Dealers take this closure off a servo motor's encoder chamber to service the encoder; it keeps dust out at up to 40 °C, must have metal contact with the housing for earthing, and is needed 5,000 times a year. Measured in mm from the motor's axis (x across, y up), the housing's rear face is a disc of 40.5 radius with lobes to x ±43.8 between y -27 and 20.2 and a neck to x ±36.4 up to y 46.2, round an opening of 37.4 radius that widens into the lobes to x ±40.7 and into the neck up to y 43.5, with M3 threads at (±40.1, -22.4) and (±32.1, 31). A 1 mm rubber gasket between them is to be squeezed to 0.8 and leaves the metal bare just outside each screw, the 50 mm encoder ends 3.5 inside the face, and the outside carries a 46 x 28 x 0.3 label.

Screws must not clamp on rubber alone, or the gasket's squeeze depends on the fitter. Beside each screw a bare pad, 4 x 1.4 mm and 0.8 mm high, meets the housing. It sets the squeeze and makes the earth contact.

The plate is 2.4 mm thick and clears the encoder by 4.3 mm. A round lip, 5 mm deep and 2 mm thick, enters the opening with 0.3 mm of play; it guides the cover in and stiffens it against bowing between screws. The screws centre it, as they have only 0.2 mm of play in their holes. The outline stays 0.8 mm inside the housing's edge, so small errors don't show as an overhang.

I die-cast it in A380, to size. The screw holes taper to 3.4 mm and need no drilling, and the label lies in a recess 0.3 mm deep. The stops stay free of paint.

The model, in build123d:

```python
"""Rear cover. A plate with a lip that guides it in and stiffens it, four stops, and a recess for the rating label"""

import math
from build123d import *

FRAME = 89.4
HALF = FRAME / 2
CORE_DRAFT = 3
CLEAR_M3 = 3.4
GASKET_GAP = 0.8
RAIL = 28.2
NECK_TOP = 46.2
LOBE_X, LOBE_TOP, LOBE_BOTTOM = (HALF, 43.8), (24.2, 20.2), (-RAIL, -27)
NECK_X, BARREL_R = (37.4, 36.4), (41.4, 40.5)
SHOULDER_R, NECK_ROOT_R, LOBE_R = 4.4, 2.6, 2
REAR_WALL = 3.1
CHAMBER_R = BARREL_R[1] - REAR_WALL
COVER_SCREWS = [(side * x, y) for x, y in ((40.1, -22.4), (32.1, 31)) for side in (1, -1)]
COVER_STOP = (4, 1.4)
COVER_STOP_FROM = (-1.5, -2)
COVER_T, COVER_INSET, COVER_LIP_H, COVER_LIP_T = 2.4, 0.8, 5, 2
LABEL = (46, 28, 0.3)
ABOVE = (Align.CENTER, Align.CENTER, Align.MIN)


def outline(points, plane=Plane.XY):
    """A polygon; a third number at a corner is its radius."""
    area = sum(a[0] * b[1] - a[1] * b[0] for a, b in zip(points, [*points[1:], points[0]]))
    with BuildSketch(plane) as sketch:
        Polygon(*[p[:2] for p in (points if area > 0 else points[::-1])], align=None)
        for x, y, *radius in points:
            if radius:
                fillet(sketch.vertices().sort_by_distance((x, y, 0))[0], radius[0])
    return sketch.sketch


def section(points):
    """The half section of a round piece, from points of radius and z."""
    return outline(points, Plane.XZ)


def mirrored(points):
    """A symmetric outline from its +x half."""
    return [*points, *((-p[0], *p[1:]) for p in points[::-1] if p[0])]


def rear_outline(end, z, top):
    """The rear housing across its front (0) or rear (1) end: a barrel with a lobe on each side and the neck above."""
    with BuildSketch(Plane.XY.offset(z)) as sketch:
        add(outline(mirrored([(LOBE_X[end], LOBE_BOTTOM[end], LOBE_R), (LOBE_X[end], LOBE_TOP[end], SHOULDER_R),
                              (NECK_X[end], LOBE_TOP[end], NECK_ROOT_R), (NECK_X[end], top)])))
        Circle(BARREL_R[end])
        fillet([v for v in sketch.vertices() if v.Y < 0 and abs(math.hypot(v.X, v.Y) - BARREL_R[end]) < 0.01], LOBE_R)
    return sketch.sketch


def cover_outline(inset):
    with BuildSketch() as sketch:
        add(rear_outline(1, 0, NECK_TOP))
        fillet(sketch.vertices().group_by(Axis.Y)[-1], LOBE_R)
        if inset:
            offset(amount=-inset)
    return sketch.sketch


def beside_cover_screws(size, corner, radius):
    """A rectangle at each cover screw, from a corner near it toward the cover's edge."""
    with BuildSketch() as sketch:
        for place, angle in zip(COVER_SCREWS[::2], (0, 90)):
            with Locations(Location(place, angle) * Pos(*corner)):
                RectangleRounded(*size, radius, align=(Align.MIN, Align.MAX))
        mirror(about=Plane.YZ)
    return sketch.sketch


lip = CHAMBER_R - 0.3
with BuildPart() as cover:
    extrude(cover_outline(COVER_INSET), amount=COVER_T, taper=CORE_DRAFT)
    revolve(section([(lip, 0), (lip - 0.25, -COVER_LIP_H, 0.6), (lip - COVER_LIP_T, -COVER_LIP_H, 0.6),
                     (lip - COVER_LIP_T - 0.4, 0)]), Axis.Z)
    extrude(beside_cover_screws(COVER_STOP, COVER_STOP_FROM, 0.5), amount=GASKET_GAP, dir=(0, 0, -1), taper=CORE_DRAFT)
    with BuildSketch(Plane.XY.offset(COVER_T)):
        RectangleRounded(LABEL[0] + 1, LABEL[1] + 1, 2)
    extrude(amount=-LABEL[2], taper=10, mode=Mode.SUBTRACT)
    with Locations(COVER_SCREWS):
        Cone(CLEAR_M3 / 2 + 0.15, CLEAR_M3 / 2, COVER_T, align=ABOVE, mode=Mode.SUBTRACT)

result = cover.part
```
